- Front panel of a cargo drone's battery box. Datum: middle of its bottom edge, z up; mm.
- The box is 218 high, and its side panels' outer faces are at x = ±111.
- M3 threads behind it: in posts at x = ±104.5, z = 42, 86, 130 and 174; in bars at x = ±23 and ±68, z = 5 and 213.
- The 20 kg battery pushes outward through four foam pads, each 30 wide and 20 high, glued on at x = ±77, z = 50 and 138. A 2 g jolt gives 392 N in all.
- A camera sits outside, 32 wide and 40 high, centred on z = 184. It has M3 threads at x = ±11, and its lead leaves through the middle of its back.
- The battery needs cooling air.
- Outdoors; 100 a year.

The pads sit 27.5 mm inside the post screws, so each 98 N load bends the panel with 2.7 N m. Cautiously, I let only the solid bands behind the pads carry this. Each band is 23 mm high and 1.52 mm thick, which gives about 300 MPa. 5052 would yield at that; 7075-T6 would not, so the panel is 7075.

Cooling slots of 32 × 6 mm stand in three columns. Their rows are 29 mm apart, starting at z = 36, so that both rows of pads fall on solid metal between them. The middle column stops at z = 123, below the camera.

The camera gets two 3.4 mm screw holes and a 10 mm hole for its lead. Sixteen more screw holes fix the panel on all four edges. Everything is flat, so one laser cut makes it.

CAD program (build123d, mm):

```python
"""Box front, drawn flat: y here is the brief's z, and z points out of the box."""

from functools import cache
from build123d import *

PANEL = 1.52
CLEAR = {3: 3.4, 4: 4.5, 5: 5.5, 6: 6.6}
GNSS_HOLE = 10
BOX_BAR, BOX_X, BOX_H = 10, 104.5, 218
BOX_SCREW_X = (-68, -23, 23, 68)
BOX_SCREW_Z = (42, 86, 130, 174)
SLOT, SLOT_PITCH, SLOT_LOW, SLOT_ROWS = (32, 6), (60, 29), 36, 6
CAMERA_Z = 184
CAMERA_SCREW = 11
FRONT_HOLES = [(x, z) for x in (BOX_X, -BOX_X) for z in BOX_SCREW_Z] + [(x, z) for z in (BOX_BAR / 2, BOX_H - BOX_BAR / 2) for x in BOX_SCREW_X]


def pierce(points, d):
    """Round holes in a sketch."""
    with Locations(*points):
        Circle(d / 2, mode=Mode.SUBTRACT)


def end_panel(screws, rows):
    """The box's front or back; rows: how many slots its middle column has."""
    with BuildSketch() as panel:
        RectangleRounded(2 * (BOX_X + PANEL) + BOX_BAR, BOX_H, 2, align=(Align.CENTER, Align.MIN))
        pierce(screws, CLEAR[3])
        with Locations(*[(i * SLOT_PITCH[0], SLOT_LOW + j * SLOT_PITCH[1]) for i in (-1, 0, 1) for j in range(SLOT_ROWS if i else rows)]):
            SlotOverall(*SLOT, mode=Mode.SUBTRACT)
    return panel.sketch


@cache
def make_box_front():
    with BuildPart() as front:
        with BuildSketch():
            add(end_panel(FRONT_HOLES, SLOT_ROWS - 2))
            pierce([(x, CAMERA_Z) for x in (CAMERA_SCREW, -CAMERA_SCREW)], CLEAR[3])
            pierce([(0, CAMERA_Z)], GNSS_HOLE)
        extrude(amount=PANEL)
    return front.part


result = make_box_front()
```
